We need the foremost upright cross member of a small indoor paper quadcopter. It ties the body to the two front motors, closes the back of the insect's head, takes knocks, and is on show as decoration.

Measure from the centre line and the floor. Four 1 mm body plates stand at 4.3 and 18 mm each side, lower edges 13 mm up. Each has a plain 1.0 mm slot, open at the top and ending 24 mm up. At 52.5 and 61.7 mm each side, 1 mm plates come down afterwards; their gripping slots open downward and end 22 mm up. Between them an 8.5 mm motor can, 12 to 32 mm up, leans on the rear face and lifts 0.33 N.

The 65 mm propellers turn 57.1 mm out and 4.7 mm behind the member's middle plane, blades from 36 mm up. The head's ribs rise to 43 mm. Quantity: 3,000 a year.

The neighbours' 1.0 mm slots call for 1 mm card. I laser-cut it, because fine slots and decoration then need no tool.

The strip stands on edge from 13 to 32 mm, which backs the can over nearly its whole length and stays 4 mm under the blades. It drops into the body plates, so those four slots open downward and end at 24 mm. The body plates do not grip, so here the slots narrow to 0.85 mm at the end. The four outer slots open upward from 22 mm and stay plain, since the plates that enter them grip.

In the middle an arch rises to 45.8 mm and covers the ribs. It is 41.6 mm wide, which keeps its edge 4 mm from the blade tips. Beyond the motors the strip narrows to 7 mm high bumper ends, 183 mm over all. They stand 2.1 mm outside the blade tips, so in a sideways knock the card strikes first. With each end 3.5 mm shorter, the blades would pass the card by 1.4 mm each side and strike before it does.

Grass is cut through as decoration, with 3.5 mm of card left below and 2.6 mm above.

The model, in CadQuery:

```python
"""Front strip, drawn lying flat: x runs from the centre line, y is the height above the floor, and z runs through the card toward the head."""

import cadquery as cq

T = 1.0  # board, green on both faces
SLOT = T  # guides the board without drag
THROAT, THROAT_L, THROAT_RAMP = 0.85, 1.5, 0.5  # in one plate of each crossing the slot's end pinches the other by 0.15
LEAD_IN = 0.4  # chamfer at each slot's mouth
CORNER = 2.5
MOTOR_D = 8.5
POCKET_PINCH = 0.3  # on the can, between the plates at 52.5 and 61.7 mm, which bow round it: more than slots and board can stray
POCKET_X = MOTOR_D - POCKET_PINCH + T
SIDE_X = 52.5
FRONT_POCKET_X = SIDE_X + POCKET_X
FRAME_LOW, FRAME_TOP = 13, 32
LAP = 22  # height at which crossing slots stop on each other
FRONT_LAP = 24
BUMPER_LOW = 25
SHOULDER = 7.5  # full height runs on so far past the last crossing
CROSS_BUMPER = 30  # past the last crossing, and 2.1 past the blade tips, so that the card takes a sideways knock
ARCH_X, ARCH_TOP = 20.8, 45.8
INNER_X, OUTER_X = 4.3, 18
CROSS_GRASS = [
    [(28.7, 16.5), (31, 16.5), [(29.9, 20.3)], (27.4, 23.4), [(28.4, 20)]],
    [(30.2, 22.2), [(30.6, 26)], (28.3, 29.4), [(29, 26)]],
    [(32, 16.5), (34.6, 16.5), [(35.6, 22.4)], (40.3, 24.6), [(35, 25.3)], (31.3, 21.6), [(31.7, 19)]],
    [(42.1, 16.5), (44.3, 16.5), [(43.4, 19.7)], (41.3, 22.4), [(42, 19.5)]],
    [(45.3, 17.2), [(46.4, 19)], (46, 21.2), [(45.1, 19.2)]],
]


def card(*path):
    """A plate of one board's thickness, about its middle plane. (x, y) is a corner, and a list holds the middle point of an arc between two corners."""
    profile = cq.Workplane("XY", origin=(0, 0, -T / 2)).moveTo(*path[0])
    between = None
    for p in path[1:] + path[:1]:
        if isinstance(p, list):
            between = p[0]
        elif between:
            profile = profile.threePointArc(between, p)
            between = None
        else:
            profile = profile.lineTo(*p)
    return profile.close().extrude(T)


def slot(x, y, toward, length, grips=True):
    """A slot that stops at x, y and opens in the direction toward (degrees), with a lead-in at its mouth and, if it grips, a throat at its end."""
    end = [(0, THROAT / 2), (THROAT_L, THROAT / 2), (THROAT_L + THROAT_RAMP, SLOT / 2)] if grips else [(0, SLOT / 2)]
    side = [*end, (length - LEAD_IN, SLOT / 2), (length, SLOT / 2 + LEAD_IN), (length + 1, SLOT / 2 + LEAD_IN)]
    return card(*[(u, -v) for u, v in side], *side[::-1]).rotate((0, 0, 0), (0, 0, 1), toward).translate((x, y, 0))


def half_strip(last, bumper):
    """One half of a frame strip, with its narrow bumper end beyond the last crossing."""
    return (
        card((0, FRAME_LOW), (last + SHOULDER, FRAME_LOW), (last + SHOULDER, BUMPER_LOW), (last + bumper, BUMPER_LOW),
             (last + bumper, FRAME_TOP), (0, FRAME_TOP))
        .edges("|Z and >X").edges("<Y").fillet(CORNER)
        .edges("|Z and >Y").edges(">X").fillet(1)
        .edges("|Z and <Y").edges(">X").fillet(2)
    )


strip = half_strip(FRONT_POCKET_X, CROSS_BUMPER)
for blade in CROSS_GRASS:
    strip = strip.cut(card(*blade))
for x in (SIDE_X, FRONT_POCKET_X):
    strip = strip.cut(slot(x, LAP, 90, FRAME_TOP - LAP, grips=False))
for x in (INNER_X, OUTER_X):
    strip = strip.cut(slot(x, FRONT_LAP, -90, FRONT_LAP - FRAME_LOW))
strip = strip.mirror("YZ", union=True)

# back of the head
arch = (
    card((ARCH_X, FRAME_TOP), (ARCH_X, 40.5), [(0, ARCH_TOP)], (-ARCH_X, 40.5), (-ARCH_X, FRAME_TOP))
    .edges("|Z").edges(">Y").fillet(7)
)

result = strip.union(arch)
```
